- A lathe's chip pan has three openings through which the hollow legs rise to the bed. This part forms the raised rim round an opening, so that coolant in the pan cannot run out there.
- Pan floor: 3 mm steel; opening 372 x 434 mm, corner radius 17, centred on the leg.
- Leg: 366 x 428 mm at the pan floor, corner radius 14, narrowing upward by 1° a side.
- A rubber strip 4 mm thick and 6 mm high is stuck inside the rim's top edge and must be squeezed against the leg.
- The pan's walls are 129 mm high. Coolant runs off through an open drain in the floor, 730 x 280 mm, over the tank, so it never stands more than a few millimetres deep.
- Load: only splashing coolant and chips swept against it.
- Three openings a machine, 120 machines a year.

The rim must be watertight and stand an even distance from the leg. I make it from the pan's own 3 mm mild steel, so that it welds to the floor without trouble.

Each opening gets two identical U-shaped halves, 720 a year from one flat blank. A half has two bends and stays open, so it comes off the press brake easily. The halves butt at the middle of the short sides, and their ends are welded.

The inside measures 372 x 434 mm over a pair, flush with the opening. That leaves 3 mm to the leg at the floor and about 3.5 at the rim, so the 4 mm strip is squeezed by half a millimetre. The inner bend radius is 17 mm, the leg's 14 plus the gap, which keeps the gap even round the corners.

The rim is 25 mm high. That holds back standing coolant and leaves room for the 6 mm strip.

The model, in CadQuery:

```python
"""Pan collar."""

import cadquery as cq

BED_HALF = 210

PAN_SHEET = 3
NECK = (183, BED_HALF + 4, 14)
NECK_GAP = 3
COLLAR_HEIGHT = 25


def make_pan_collar():
    # two are welded to the pan's floor round each leg
    long, wide, corner = (size + NECK_GAP for size in NECK)
    inside = (
        cq.Workplane("XY")
        .box(long, 2 * wide, COLLAR_HEIGHT, centered=(False, True, False))
        .edges("|Z and >X")
        .fillet(corner)
    )
    return (
        cq.Workplane("XY")
        .box(long + PAN_SHEET, 2 * (wide + PAN_SHEET), COLLAR_HEIGHT, centered=(False, True, False))
        .edges("|Z and >X")
        .fillet(corner + PAN_SHEET)
        .cut(inside)
    )


result = make_pan_collar()
```
